Design the lever that keeps a drone's folding arm straight on the ground and opens under a thumb, without tools. Its pivot is a 4 mm pin, the datum; it must hook a second 4 mm pin 75 mm away at x = -75, and both pins cross posts with slots 8.4 mm wide and tops up to 5 mm above the line of the pins, the pivot's slot having its floor about 7 mm below the pin and tilted 4 degrees to the line of the pins, so that it drops toward the second pin. A 7 mm coil spring pushes up from below at x = 11, the lever may swing 8 degrees, a hard landing pulls the two pins apart with 400 N, and that pull must never open it; we need 360 a year, for use in rain and with gloves.

A load that can't open the latch must pass through the pivot. So the hook's face stands square to the line between the pins, and the 400 N has no lever arm. It clears the catch pin by 0.15 mm. Below the pin the face leans back by 6 degrees, which catches an arm that is let go just short of home.

The lever is profiled from flat 7075 bar and thinned from both sides. An 8 mm web runs in the slots under a wider top. The weakest stretch has about 80 mm² of section, and with the pull off its centre it sees some 35 MPa.

The tail is 13 mm wide with three grooves for the thumb, and a shallow seat under it keeps the spring in place. A foot beside the pivot rests on the slot's floor while the arm is folded, so the hook stays at the height of its pin.

The part in CadQuery (millimetres):

```python
"""Latch lever. Its origin is the pivot. The hook's face stands square to the line from the catch pin, so the arm's weight can't open it."""

import math
import cadquery as cq

LEVER_WEB = 8
LATCH_PIN = 4
HOOK_REACH, LEVER_NOSE, LEVER_TAIL = 75, 87, 31
HOOK_DEPTH, HOOK_PLAY = 7, 0.15  # the play outlasts the scatter of both pins, the arm's hinge pin and the hook
HOOK_RAMP = 6  # degrees; it catches an arm that is let go just short of home
LEVER_FOOT = (-12, -7.7)  # holds the hook at the catch pin's height while the arm is folded
LEVER_UNDER, LEVER_TOP, LEVER_EYE = 5.5, 9.5, 4.5
LEVER_HEAD_W, LEVER_HEAD_L, LEVER_W = 20, 45, 13
SPRING_ARM = 11
SPRING_SEAT_D, SPRING_SEAT = 7.6, 1.5


def at(*spots):
    """Picks the edges across the lever that stand at these x and z."""
    return lambda e: any(math.dist((e.Center().x, e.Center().z), spot) < 0.01 for spot in spots)


LEVER_BORE = LATCH_PIN + 0.03

pin = LATCH_PIN / 2
hook, rib = -HOOK_REACH - pin - HOOK_PLAY, 2
tip = hook - (HOOK_DEPTH - pin) * math.tan(math.radians(HOOK_RAMP))
outline = [(-LEVER_NOSE, LEVER_TOP), (-LEVER_NOSE, 3.5), (tip - 1, -HOOK_DEPTH), (tip, -HOOK_DEPTH), (hook, -pin), (hook, pin), (hook + 7, pin), (hook + 7, -6), (-54, -6), (-42, rib),
           (-16, rib), LEVER_FOOT, (LEVER_EYE, -LEVER_EYE), (LEVER_EYE, LEVER_UNDER), (LEVER_TAIL, LEVER_UNDER), (LEVER_TAIL, LEVER_TOP)]

lever = cq.Workplane("XZ").polyline(outline).close().extrude(LEVER_HEAD_W / 2, both=True)
lever = (
    lever.edges("|Y")
    .filter(at((hook, pin), (hook + 7, pin), (LEVER_EYE, LEVER_UNDER), (-LEVER_NOSE, LEVER_TOP), (LEVER_TAIL, LEVER_TOP)))
    .fillet(1.5)
)
lever = lever.edges("|Y").filter(at((-42, rib), (-16, rib), (LEVER_EYE, -LEVER_EYE))).fillet(4)

grip = (  # thumb grip
    cq.Workplane("XZ")
    .pushPoints([(LEVER_TAIL - x, LEVER_TOP + 1) for x in (5, 9, 13)])
    .circle(1.6)
    .extrude(LEVER_HEAD_W, both=True)
)
beside_web = (
    cq.Workplane("XY", origin=(0, 0, LEVER_UNDER))
    .rarray(1, LEVER_WEB + LEVER_HEAD_W, 1, 2)
    .rect(3 * LEVER_NOSE, LEVER_HEAD_W)
    .extrude(-20)
)
behind_head = (
    cq.Workplane("XY", origin=(LEVER_HEAD_L - LEVER_NOSE / 2, 0, 0))
    .rarray(1, LEVER_W + LEVER_HEAD_W, 1, 2)
    .rect(LEVER_NOSE, LEVER_HEAD_W)
    .extrude(15, both=True)
)
bore = cq.Workplane("XZ").circle(LEVER_BORE / 2).extrude(LEVER_WEB, both=True)
spring_seat = cq.Workplane("XY", origin=(SPRING_ARM, 0, LEVER_UNDER)).circle(SPRING_SEAT_D / 2).extrude(SPRING_SEAT)

result = lever.cut(grip).cut(beside_web).cut(behind_head).cut(bore).cut(spring_seat)
```
